A rover's electronics sit on a drawer that pulls out to the rear. We need the piece that closes the opening and carries handle and latch. One is needed.

Measure from the top of the drawer's tray, the body's middle plane and the body's rear edge.
- Tray: ends 5 mm ahead of the edge. Its side walls are 303 mm apart inside. It has M4 threads 17 mm ahead of the edge, 40 and 120 mm each side of the middle.
- Body: 330 mm wide outside. Its floor is 5.5 mm down, 3.5 mm below the tray's underside.
- Frame beam above: underside 117 mm up, front face 8 mm ahead of the edge. The latch hooks behind that face.
- Latch: 22 mm barrel, with a cam that reaches 33 mm from its axis and starts 11 mm behind the panel's outer face.
- Handle: two M4 threads, 96 mm apart.

Allow for a pull of 100 N on the handle, in desert dust.

The piece needs a broad face and a foot to screw down, so it is one L of 2 mm 5052 sheet, laser-cut and folded once. No tool has to be made for a single piece.

The face is 328 mm wide and ends 116 mm above the tray, 1 mm below the beam. The foot is 295 mm wide and lies between the tray's walls with 4 mm to spare at each end. A slit 2 mm wide at each end of it runs 9 mm up the face, past the bend. Four 4.5 mm holes meet the tray's threads.

Plain notches beside the foot would let dust in through a hole 16.5 mm wide and 9 mm high at each corner. So the face has an ear 14.5 mm wide beyond each slit. The ears end 6.5 mm below the tray's top and lap the edge of the body's floor by 1 mm, with 0.5 mm of play. A bead of silicone fills each slit.

Under the tray 3.5 mm would still be open above the body's floor. A strip of soft self-adhesive foam closes it, 6 mm thick, 12 mm wide and 307 mm long. Half its width sticks under the tray's rear edge. The other half stands out 6 mm behind the tray, where it fills the 5.5 mm between foot and floor and meets the ears, or dust would get round through the 5.5 mm between ear and tray. Its lower front edge is cut at a slant, so that it slides onto the floor as the drawer shuts. The 1 mm below the beam stays open, so some fine dust will still get in.

The latch's hole is 95 mm up. Its cam then reaches to 128 mm and laps the beam by 11 mm, with 0.5 mm of play in front of it.

The handle's holes are 47 mm up. A pull of 100 N there bends the fold with 4.6 N·m. Over 295 × 2 mm that is 23 MPa, which is low for this sheet.

CAD program (OpenSCAD, mm):

```openscad
// Drawer front, in its place on the rover: x points to the rear and z up.
//
// The tray's top is at z = 373, the body's rear edge at x = 417 and its middle plane at y = 0.

$fn = 96;
eps = 0.01;

CLEAR_4 = 4.5;
TUBE = 30;
FRAME_Z = 505;
FRAME_UNDER = FRAME_Z - TUBE / 2;
BODY_HALF = 165;
SKIN = 1.5;
BEND_R = 2;
BODY_FLOOR = 366;  // the underside of the body's floor
BODY_REAR = 417;
SWITCH_HOLE = 22;
SLIDE_THICK = 10;
TRAY = 2;
TRAY_UNDER = 371;
TRAY_TOP = TRAY_UNDER + TRAY;
TRAY_HALF = BODY_HALF - SKIN - SLIDE_THICK;
DRAWER_FACE = BODY_REAR + 0.5;
DRAWER_SCREWS = [for (y = [-120, -40, 40, 120]) [400, y]];
HANDLE_Z = 420;
HANDLE_SPAN = 96;
LATCH_Z = 468;

half = BODY_HALF - 1;
face = DRAWER_FACE + TRAY;
foot_start = DRAWER_FACE - 27;
front_top = FRAME_UNDER - 1;

function arc(centre, r, from, to, steps = $fn / 4) =
    [for (i = [0 : steps])
        let (a = from + (to - from) * i / steps)
        centre + r * [cos(a), sin(a)]];

// The section of the bent sheet, with x to the rear and y up
module bent() {
    centre = [DRAWER_FACE - BEND_R, TRAY_TOP + TRAY + BEND_R];
    polygon(concat(
        [[foot_start, TRAY_TOP]],
        arc(centre, BEND_R + TRAY, -90, 0),
        [[face, front_top], [DRAWER_FACE, front_top]],
        arc(centre, BEND_R, 0, -90),
        [[foot_start, TRAY_TOP + TRAY]]
    ));
}

// A box from three [from, to] pairs
module block(x, y, z) {
    translate([x[0], y[0], z[0]])
        cube([x[1] - x[0], y[1] - y[0], z[1] - z[0]]);
}

module both_sides() {
    children();
    mirror([0, 1, 0]) children();
}

// A hole down along Z through the sheet, from its surface at z = 0
module hole(diameter) {
    translate([0, 0, -TRAY - eps])
        cylinder(d = diameter, h = TRAY + 2 * eps);
}

module face_hole(y, z, diameter) {
    translate([face, y, z]) rotate([0, 90, 0]) hole(diameter);
}

difference() {
    union() {
        difference() {
            rotate([90, 0, 0])
                linear_extrude(height = 2 * half, center = true)
                    bent();
            both_sides()
                block([foot_start - eps, face + eps],
                      [TRAY_HALF - 6, half + eps],
                      [TRAY_TOP - eps, TRAY_TOP + 9]);
        }
        // An ear beside the foot keeps dust out of the corner; it laps the floor's edge
        both_sides()
            block([DRAWER_FACE, face],
                  [TRAY_HALF - 6 + TRAY, half],
                  [BODY_FLOOR + 0.5, TRAY_TOP + 9 + eps]);
    }
    for (p = DRAWER_SCREWS)
        translate([p[0], p[1], TRAY_TOP + TRAY]) hole(CLEAR_4);
    both_sides() face_hole(HANDLE_SPAN / 2, HANDLE_Z, CLEAR_4);
    face_hole(0, LATCH_Z, SWITCH_HOLE + 0.3);
}
```
